Most joints of a small robot gripper need the same pivot, 90 of them a year. Each is fixed in a 3 mm aluminium plate with a 5 mm H7 hole, and in some holes another bush enters 1.4 deep from the other face; on it turns a 3 mm aluminium arm or link with a 5 mm bore, which must run 0.5 above the plate's face and have 0.5 of end float. An M3 screw passes through the middle and clamps the stack under a washer, nut or post at least 6 mm across, without locking the moving piece. Movement is slow and greased, and a jam loads the worst joint with 70 N sideways.

The clamping has to bypass the moving piece, so this is a sleeve that the screw squeezes end to end while the link turns on it. Brass C360 turns quickly and wears well against greased aluminium.

A spigot of 5.02 presses into the 5 mm hole. It is 1.4 long, so two can share a 3 mm plate without touching. A collar 7 across and 0.5 thick sits on the plate and sets the running height.

The journal is 4.95, for 0.05 of play, and 3.5 long under a 3 mm link, which gives the float. With the link at the top of its float, 2.7 mm of full diameter carries it, so 70 N presses with 70 / (4.95 x 2.7) = 5.2 MPa, light for brass. The bore is 3.1, close on the M3 screw, which leaves a 0.9 mm wall. Chamfers of 0.3 help the pressing and the fitting of the link.

CAD program (build123d, mm):

```python
"""Pivot bush."""

from build123d import *

PLATE_T = 3
PIVOT_D, PIVOT_PLAY, END_FLOAT = 5, 0.05, 0.5  # the float is the arm's or link's play along the bush
BUSH_BORE, BUSH_FLANGE_D, BUSH_FLANGE_T = 3.1, 7, 0.5
BUSH_CHAMFER, SPIGOT_L, PRESS_FIT = 0.3, 1.4, 0.02  # each bush is pressed into its plate by a spigot


def turned(*profile):
    """A solid of revolution about z, through (radius, z) corners."""
    with BuildPart() as body:
        with BuildSketch(Plane.XZ):
            Polygon(*profile, align=None)
        revolve(axis=Axis.Z)
    return body.part


collar = BUSH_FLANGE_T

bore, spigot, journal, edge = BUSH_BORE / 2, (PIVOT_D + PRESS_FIT) / 2, (PIVOT_D - PIVOT_PLAY) / 2, BUSH_CHAMFER
end = collar + PLATE_T + END_FLOAT

result = turned((bore, edge - SPIGOT_L), (bore + edge, -SPIGOT_L), (spigot - edge, -SPIGOT_L), (spigot, edge - SPIGOT_L), (spigot, 0), (BUSH_FLANGE_D / 2, 0), (BUSH_FLANGE_D / 2, collar),
              (journal, collar), (journal, end - edge), (journal - edge, end), (bore, end))
```
